On a powered glove, a row of plastic holders carries an air bellows along the finger. Design the cloth that they are fixed to at the finger's root. It is cemented afterwards onto a second cloth that lies on the skin.

Measure along the cloth from the front face of the root housing. The housing's foot is 15 mm wide and reaches back to -21 mm, with 3 mm studs at -15.5 and -5.5. Three clips, each with one such stud and a foot 7 mm long, follow at 24.7, 40.5 and 56.3 mm. The studs allow for 1 mm of cloth, and their heads are 7 mm across.

The skin-side cloth has a butt seam at 56.3 mm, which needs support. The bellows pushes the holders apart with up to 12.7 N, and the cloth must lengthen by a third as the fist closes. Two go into each glove, so 60,000 a year.

The cloth is the hinge between the holders, so it must bend and stretch but keep each stud in place. I use stretch neoprene fabric, 1 mm thick to suit the studs, cut with its stretch along the finger.

It is 15 mm wide, the width of the housing's foot. Five 3.2 mm holes take the 3 mm studs with little play, and the 7 mm heads cover them well.

The strip starts 10 mm behind the housing, which gives the cement an area beyond the rearmost stud; its rear corners are rounded by 2 mm against peeling. At the front it runs 5 mm past the middle of the last clip, so it bridges the butt seam of the cloth below and the two seams never coincide. That end is square, to butt against the next strip. The total is about 92 mm.

Outline and holes are die cut in one stroke, so the pitch of the holders does not depend on the operator.

The model, in CadQuery:

```python
"""Long root strip, bent as it lies on the resting hand. Y runs along the cloth from its rear end toward the fingertip, so the front face of the root housing is at y = 31.
Z points away from the skin, and z = 0 is the middle of the cloth's thickness at the rear end."""

import math
import cadquery as cq

NECK_L = 7.5
GROUPS = ((-13, 14.5), (22, 13), (22, 13))  # bend, length of the folds between two clips; bend is toward the palm
AXIS_H = 11.5
CLIP_W = 15
HOUSING_L = 21
STUD_HOLE = 3.2
HOUSING_STUDS = (-15.5, -5.5)
STRIP_T = 1
SEAT_L, BRIDGE_L, TAIL_L = 2, 5, 10  # the flat at a root's first clip; a strip past the butt seam of two backings; the tail behind a housing


def arc(length, bend):
    """The move along +Y that turns toward -Z by bend over length."""
    half = math.radians(bend) / 2
    turn = cq.Location((0, 0, 0), (1, 0, 0), -bend / 2)
    return turn * cq.Location((0, length * math.sin(half) / half if bend else length, 0)) * turn


def reach(group, depth):
    """From a neck to the corner that a group makes at a depth under its necks."""
    bend, length = group
    turn = math.radians(bend)
    return NECK_L / 2 + (length / turn - depth) * math.tan(turn / 2)


def curl(group, depth):
    """The radius of the arc that passes at a depth under both necks of a group."""
    return reach(group, depth) / math.tan(math.radians(group[0]) / 2)


def bent(radius, bend):
    return radius * abs(math.radians(bend)), bend


def run_length(run):
    return sum(length for length, _ in run)


def run_at(run, y):
    """The place at y along a run."""
    place = cq.Location()
    for length, bend in run:
        share = min(1, max(0, y / length))
        y, place = y - length, place * arc(share * length, share * bend)
    return place


first, *groups = GROUPS
depth = AXIS_H + STRIP_T / 2
radius = curl(groups[-1], depth)
lead = HOUSING_L + TAIL_L
run = [
    (lead + SEAT_L, 0),
    bent((reach(first, depth) - SEAT_L) / math.tan(math.radians(abs(first[0])) / 2), first[0]),
    (SEAT_L, 0),
]
necks = [lead, run_length(run)]
for bend, _ in groups:
    necks.append(necks[-1] + bent(radius, bend)[0])
span = necks[-1] - run_length(run) + BRIDGE_L
run.append((span, math.degrees(span / radius)))
studs = necks[1:] + [lead + y for y in HOUSING_STUDS]

# Housing, clips and cap are staked to it while it lies flat, and it is cemented onto the sewn glove
y = run[0][0]
strip = (
    cq.Workplane("XY")
    .box(CLIP_W, y, STRIP_T, centered=(True, False, True))
    .edges("|Z and <Y")
    .fillet(SEAT_L)
)
section = cq.Workplane("XZ").rect(CLIP_W, STRIP_T).val()
for length, bend in run[1:]:
    if bend:
        count = 5 + round(abs(bend) / 15)
        sections = [section.moved(run_at(run, y + length * k / (count - 1))) for k in range(count)]
        piece = cq.Solid.makeLoft(sections)
    else:
        flat = cq.Workplane("XY").box(CLIP_W, length, STRIP_T, centered=(True, False, True))
        piece = flat.val().moved(run_at(run, y))
    strip = strip.union(cq.Workplane(obj=piece))
    y += length

hole = cq.Workplane("XY").circle(STUD_HOLE / 2).extrude(STRIP_T, both=True).val()
for at in studs:
    strip = strip.cut(cq.Workplane(obj=hole.moved(run_at(run, at))))

result = strip
```
